- Clamps the stack of lens cells in a microscope objective from the rear, with about 40 N.
- Datum: rear end face of the lens barrel; "ahead" is towards the lenses.
- Lens barrel: female thread 12 x 0.5 mm, from the datum to 4.5 mm ahead.
- Spacer tube: flat rear face 4.0 mm ahead, 9.2 mm bore, 10.95 mm outside.
- A fixed stop strikes the barrel's end face in use. The ring must not take that blow.
- Light: the beam spreads as if from a 4.5 mm circle 29.2 mm ahead, by 0.061 mm per mm on each side; no bright surfaces.
- A crash on the nose can send 100 N through the stack to this ring.
- Tightened from the rear, then locked with adhesive. 20,000 a year.

The ring has 4 mm between the spacer tube and the barrel's end. I make it 3.5 mm long, so it lies 0.5 mm below the end face and the stop never reaches it. That still gives more than five full turns of the 0.5 mm thread, ample for 100 N.

It is turned from C360 brass, which cuts a clean fine thread, and blackened because it surrounds the beam. The 8.5 mm bore clears the light: at the ring's rear the beam is 4.5 + 2 x 0.061 x 28.7 = 8.0 mm wide. The bore is also smaller than the tube's, so the ring covers the tube's whole end face.

A slot 1.5 mm wide and 0.8 mm deep crosses the rear face for a lens spanner. Both ends of the thread are chamfered by 0.35 mm.

CAD program (CadQuery, mm):

```python
"""Locking ring. Its front face lies on z = 0, 4 mm ahead of the datum; +z points to the rear."""

import cadquery as cq

LEAD = 0.35
SPANNER_W, SPANNER_DEPTH = 1.5, 0.8  # slots for a lens spanner
RING_THREAD, RING_L, RING_BORE = 12, 3.5, 8.5

result = (
    cq.Workplane("XY")
    .circle(RING_THREAD / 2)
    .extrude(RING_L)
    .edges("%CIRCLE")
    .chamfer(LEAD)
    .faces(">Z")
    .workplane()
    .hole(RING_BORE)
    .cut(
        cq.Workplane("XY", origin=(0, 0, RING_L))
        .box(RING_THREAD + 1, SPANNER_W, 2 * SPANNER_DEPTH)
    )
)
```
